A centrifuge motor stands upright on three soft mounts. One part is needed to join the two. The motor's axis is the datum, with angles from the right through the rear.
- Motor: 70 across, with a flat lower face. A boss of 24 mm stands 4 mm below that face and centres the motor. Three M4 threads, 9 deep, lie at radius 26, at 90, 210 and 330 degrees.
- Mounts: 15 mm across, with M4 studs that stand up 10 mm, at radius 52, at 30, 150 and 270 degrees.
- A 4 mm earth stud stands 32 right, 31 to the rear, outside the motor.
- Motor and loaded rotor weigh about 1.8 kg and turn at up to 4,000 rpm.
- Cooling air rises from below past the part's edges.
- Dry room, 20,000 a year.

All the interfaces lie in one plane, so a flat plate is enough. It is 2 mm galvanised steel, with holes and outline cut in one stroke of a compound die. That keeps the centring hole true to the mount holes.

The outline is a triangle with blunted, rounded corners, one for each mount. The straight sides leave air paths between them, and still keep over 11 mm of metal outside each motor screw.

Each mount carries about 6 N. From the motor's edge to the mount is 17 mm, so even a strip 20 mm wide sees only 6 × 17 / 13.3 = 8 MPa at rest. That leaves a wide margin for knocks when the machine is carried.

The centre hole is 24.4 mm, so the motor's boss locates it within 0.2 mm. The holes for motor screws and mounts are 4.5 mm and leave the centring to the boss.

CAD program (build123d, mm):

```python
"""Motor bracket."""

from build123d import *

FOOT_ANGLES = (90, 210, 330)
BOND_AT = (32, 31)
MOUNT_AT = 52
MOUNT_ANGLES = (30, 150, 270)
BRACKET_T, BRACKET_BORE, ARM_W, ARM_R = 2, 24.4, 20, 10
MOTOR_SCREW_AT = 26


def polar(radius, angle):
    return Vector(radius, 0).rotate(Axis.Z, angle)


def spots(radius, angles):
    return [tuple(polar(radius, angle))[:2] for angle in angles]


BRACKET_CORNERS = [tuple(Vector(MOUNT_AT + ARM_W / 2, side * ARM_W / 2).rotate(Axis.Z, angle))[:2] for angle in MOUNT_ANGLES for side in (-1, 1)]
BRACKET_HOLES = [(BRACKET_BORE, [(0, 0)]), (4.5, [*spots(MOUNT_AT, MOUNT_ANGLES), *spots(MOTOR_SCREW_AT, FOOT_ANGLES)]), (4, [BOND_AT])]

with BuildPart() as bracket:
    with BuildSketch() as plan:
        Polygon(*BRACKET_CORNERS, align=None)
        fillet(plan.vertices(), ARM_R)
        for diameter, places in BRACKET_HOLES:
            with Locations(places):
                Circle(diameter / 2, mode=Mode.SUBTRACT)
    extrude(amount=BRACKET_T)

result = bracket.part
```
